- Body of a small servo motor: holds the wound stator, joins both ends and carries heat away. Sizes run from its front end and the shaft axis.
- Stator: 55.1 mm outside, from 12.5 to 56.5 mm. One tooth, 7.5° off the top, has a back notch 2.4 wide and 0.8 deep. Peak torque 3.8 N m.
- Front flange: 54 mm spigot, 2.5 long. Rear bracket, at 67 mm: 55 mm spigot, 2 long. Each has four M3 screws at radius 31, 59° from horizontal and every 90°, reaching in up to 8.7 mm.
- Four M4 mounting screws on a 70 mm circle, at 45°, are tightened from behind; heads 7 mm.
- On top, 30 mm above the axis, a cover spans 37 to 71 mm; two M3 screws at 49.2 mm, 13.7 either side. Under it: three 1.9 mm wires from the rear end turns, and an earth screw.
- Up to 100 °C, IP65. Motors stand 65 mm apart.
- 100,000 a year.

The section is the same from end to end, so an extrusion in 6063-T6 gives it without draft; it is sawn, bored in one chucking, drilled, anodised and only then tapped. The outside is 60 mm square, with corners scooped at 6.3 mm radius so that a key reaches the M4 screws. Round the stator, 2.5 mm of wall is left at the middle of each side.

The bore is 55 mm, 0.1 less than the stator, and the heated frame shrinks onto it. A step to 54 mm at 12.5 mm stops the stack. A 2 mm hole at 54 mm takes a dowel into the tooth's notch, as a second hold against torque.

The end screws have 10 mm of thread. A notch 17 wide and 3.8 long at the rear lets the wires up. The cover's and earth screw's threads are blind, 4 and 3.2 mm deep, and leave at least 0.6 mm of metal over the bore, so neither water nor potting resin passes.

The earth connection needs bare metal: an anodic coat, some 0.01 mm thick, insulates, and in the earth screw's thread and under its terminal it could let a winding fault make the housing live. So all threads are cut after anodising, and so is a seat for the terminal, 0.2 mm deep, which goes through the coat even where the extrusion lies 0.1 mm low. The seat is 6 mm wide and runs 10 mm from the screw's axis toward the middle, because the terminal reaches 9 mm; on a bare circle of 6 mm it would tilt on the coated rim. Below the seat the screw finds 3 mm of thread and uses 2.45 mm, and at least 2.3 mm of wall is left between seat and bore. The cover keeps the bare metal dry.

The part in build123d (millimetres):

```python
"""Frame. Extruded tube that is shrunk onto the stator; z = 0 is its front end, and it runs toward -z.

Seen from the front, x points right and y up. Names that end in _X run along z and count from the front flange's mounting face, 6.5 ahead of z = 0; those in _Y run along x.
"""

import functools
import math
from build123d import *

SQUARE = 60
FLANGE_T = 6.5
LEAD_IN = 0.5
EDGE_BREAK = 0.3
SCOOP_AT, SCOOP_R, SHOULDER_R = 26.5, 6.3, 3
SCREW_CIRCLE_R = 31
HOUSING_SCREW_ANGLE = 59
M3 = 3
M3_PITCH = 0.5
FRAME_L = 67
FRAME_FRONT_X = -FLANGE_T
FRAME_BORE_D, STATOR_D = 54, 55
FRAME_TAP_DEPTH, FRAME_DRILL_DEPTH = 10, 12
WIRE_NOTCH_W, WIRE_NOTCH_L, WIRE_NOTCH_R = 17, 3.8, 2.2
EARTH_X = -68
EARTH_Y = -12.2
EARTH_TAP_DEPTH, EARTH_DRILL_DEPTH = 3.2, 4  # blind, so that no resin reaches the thread
EARTH_SEAT_W, EARTH_SEAT_L, EARTH_SEAT_DEPTH = 6, 7, 0.2  # length between the centres of its round ends; cut after anodising, as all threads are
DOWEL_D = 2
DOWEL_X = -60.5
DOWEL_TOOTH = 3
TEETH, TOOTH_PHASE = 12, 7.5
TOOTH_PITCH = 360 / TEETH
STACK_FRONT_X = -19
BACK_NOTCH_DEPTH = 0.8
LID_X = -60.5
LID_TAP_DEPTH, LID_DRILL_DEPTH = 4, 4.8  # blind, so that no water follows the screws
LID_SCREW_X = -55.7
LID_SCREW_Y = 13.7


def polar(radius, angle):
    return radius * math.cos(math.radians(angle)), radius * math.sin(math.radians(angle))


def tan(angle):
    return math.tan(math.radians(angle))


HOUSING_SCREWS = [polar(SCREW_CIRCLE_R, HOUSING_SCREW_ANGLE + 90 * k) for k in range(4)]
TOOTH_ANGLES = [TOOTH_PHASE + TOOTH_PITCH * k for k in range(TEETH)]
DOWEL_Y = round(polar((STATOR_D - BACK_NOTCH_DEPTH) / 2, TOOTH_ANGLES[DOWEL_TOOTH])[0], 2)
LID_SCREWS = [(LID_SCREW_X - LID_X, side * LID_SCREW_Y) for side in (1, -1)]


def body_outline():
    """The square with its four corners scooped out for the mounting screws."""
    with BuildSketch() as outline:
        Rectangle(SQUARE, SQUARE)
        with GridLocations(2 * SCOOP_AT, 2 * SCOOP_AT, 2, 2):
            Circle(SCOOP_R, mode=Mode.SUBTRACT)
        fillet(outline.vertices(), SHOULDER_R)
    return outline.sketch


def turned(points):
    """A half section through (radius, z), to be revolved about z."""
    with BuildSketch(Plane.XZ) as section:
        with BuildLine():
            Polyline(*points, close=True)
        make_face()
    return section.sketch


def tapped_hole(size, pitch, tap_depth, drill_depth):
    """Half section of a blind tapped hole that runs from z = 0 toward -z."""
    core = (size - pitch) / 2
    return turned([(0, 0), (size / 2, 0), (size / 2, -tap_depth), (core, -tap_depth), (core, -drill_depth), (0, -drill_depth - core * tan(20))])


@functools.cache
def blind_thread(size, pitch, tap_depth, drill_depth):
    with BuildPart() as hole:
        revolve(tapped_hole(size, pitch, tap_depth, drill_depth), Axis.Z)
    return hole.part


shoulder = STACK_FRONT_X - FRAME_FRONT_X
with BuildPart() as frame:
    extrude(body_outline(), -FRAME_L)
    revolve(turned([(0, 0), (FRAME_BORE_D / 2 + EDGE_BREAK, 0), (FRAME_BORE_D / 2, -EDGE_BREAK), (FRAME_BORE_D / 2, shoulder), (STATOR_D / 2, shoulder),
                    (STATOR_D / 2, LEAD_IN - FRAME_L), (STATOR_D / 2 + LEAD_IN, -FRAME_L), (0, -FRAME_L)]), Axis.Z, mode=Mode.SUBTRACT)
    thread = blind_thread(M3, M3_PITCH, FRAME_TAP_DEPTH, FRAME_DRILL_DEPTH)
    with Locations(*HOUSING_SCREWS, *[Location((x, y, -FRAME_L), (180, 0, 0)) for x, y in HOUSING_SCREWS]):
        add(thread, mode=Mode.SUBTRACT)
    with BuildSketch(Plane.XZ.offset(-SQUARE / 2)):  # way for the phase wires, hole for the dowel
        with Locations((0, -FRAME_L)):
            RectangleRounded(WIRE_NOTCH_W, 2 * WIRE_NOTCH_L, WIRE_NOTCH_R)
        with Locations((DOWEL_Y, DOWEL_X - FRAME_FRONT_X)):
            Circle(DOWEL_D / 2)
    extrude(amount=SQUARE / 4, mode=Mode.SUBTRACT)
    with BuildSketch(Plane.XZ.offset(-SQUARE / 2)):  # bare seat for the whole earth terminal, from its screw toward the middle
        with Locations((EARTH_Y + EARTH_SEAT_L / 2, EARTH_X - FRAME_FRONT_X)):
            SlotCenterToCenter(EARTH_SEAT_L, EARTH_SEAT_W)
    extrude(amount=EARTH_SEAT_DEPTH, mode=Mode.SUBTRACT)
    with Locations(Location((EARTH_Y, SQUARE / 2, EARTH_X - FRAME_FRONT_X), (-90, 0, 0))):
        add(blind_thread(M3, M3_PITCH, EARTH_TAP_DEPTH, EARTH_DRILL_DEPTH), mode=Mode.SUBTRACT)
    with Locations(*[Location((y, SQUARE / 2, LID_SCREW_X - FRAME_FRONT_X), (-90, 0, 0)) for _, y in LID_SCREWS]):
        add(blind_thread(M3, M3_PITCH, LID_TAP_DEPTH, LID_DRILL_DEPTH), mode=Mode.SUBTRACT)

result = frame.part
```
